A breaker stays ready to close while this latch holds down the tail of its spring-loaded cradle, which pushes up with about 130 N; 1,500 are needed a year. The latch's pivot pin, 6.03 mm thick, is pressed into it and turns in the breaker's frames. From this pin, the tail's top lies 12.5 mm up and its tip 4.5 mm toward the line end; the trip bar's hard blade, 5 mm wide, has its end 4 mm toward the load end with its underside 36.7 mm up, and should take no more than about 25 N. A return spring of 5.5 mm bore, centred 27.5 mm up, pushes the latch from the load side, starting 1.5 mm from the pin's centreline; to trip, the blade rises 1.4 mm and the latch must swing clear within 13.5°, greased and with little wear over thousands of trips.

The latch is a lever that turns a large force into a small one. Its hook bears on the tail about 5.8 mm to the side of the pivot, and its nose meets the blade 37.2 mm up, so the blade takes 130 × 5.8/37.2 = 20 N.

Flat 3.04 mm C45 is laser-cut and the pivot reamed. Hook and nose are induction hardened against wear, and the nose is ground, since its position sets the trip.

- **Hook:** it overlaps the tail by 2.6 mm. A swing of 13.5° moves it 12.6 × sin 13.5° = 2.9 mm, so the tail comes free.
- **Nose:** it is a step 1 mm high, which the blade's 1.4 mm rise clears. In front of it, a 4 mm ledge supports the blade when latched.
- **Spring:** a small square peg on the load side keeps the spring centred.

CAD program (FreeCAD, mm):

```python
"""Latch. The cradle would throw its hook off, but the trip bar's blade lies on the ledge and props its nose."""

import math

import FreeCAD as App
import Part
from FreeCAD import Vector

SHEET = 1.52
PLATE = 3.04
SPLIT = 76
LATCH = (170, 38.5)
TRIP_BAR = (192, SPLIT)
NOSE_X = 174
LATCH_SPRING_Z = 66
LATCH_SPRING = 19
BITE = 1
LATCH_HOOK = (-7.1, 12.6)


def profile(outline, t, r):
    """An outline with rounded corners, t thick about its plane."""
    points = [Vector(x, -t / 2, z) for x, z in outline]
    corners = []
    for i, p in enumerate(points):
        u = (points[i - 1] - p).normalize()
        v = (points[(i + 1) % len(points)] - p).normalize()
        half = u.getAngle(v) / 2
        reach = r / math.tan(half)
        middle = p + (u + v).normalize() * (r / math.sin(half) - r)
        corners.append((p + u * reach, middle, p + v * reach))
    edges = []
    for i, (start, middle, end) in enumerate(corners):
        edges.append(Part.LineSegment(corners[i - 1][2], start).toShape())
        edges.append(Part.Arc(start, middle, end).toShape())
    return Part.Face(Part.Wire(edges)).extrude(Vector(0, t, 0))


stock = 0

nose, ledge, seat = NOSE_X - LATCH[0] + stock, SPLIT - SHEET / 2 - LATCH[1], LATCH_SPRING_Z - LATCH[1]
back = TRIP_BAR[0] - 1.5 - LATCH_SPRING - LATCH[0]
latch = profile([(-5.5, -6), (5.5, -6), (5.5, 3), (back, 13), (back, seat - 1.7), (back + 4, seat - 1.7), (back + 4, seat + 1.7),
                 (back, seat + 1.7), (back, ledge - 3), (8, ledge - 3), (8, ledge + BITE), (-4.5, ledge + BITE), (-4.5, 30),
                 (-5.2, 21), LATCH_HOOK, (-4, LATCH_HOOK[1]), (-4, 6), (-5.5, 3)], PLATE, r=0.3)
latch = latch.cut(Part.makeBox(5, PLATE, BITE, Vector(nose, -PLATE / 2, ledge)))
latch = latch.cut(Part.makeCylinder(3, PLATE, Vector(0, -PLATE / 2, 0), Vector(0, 1, 0)))

result = latch
Part.show(result)
```
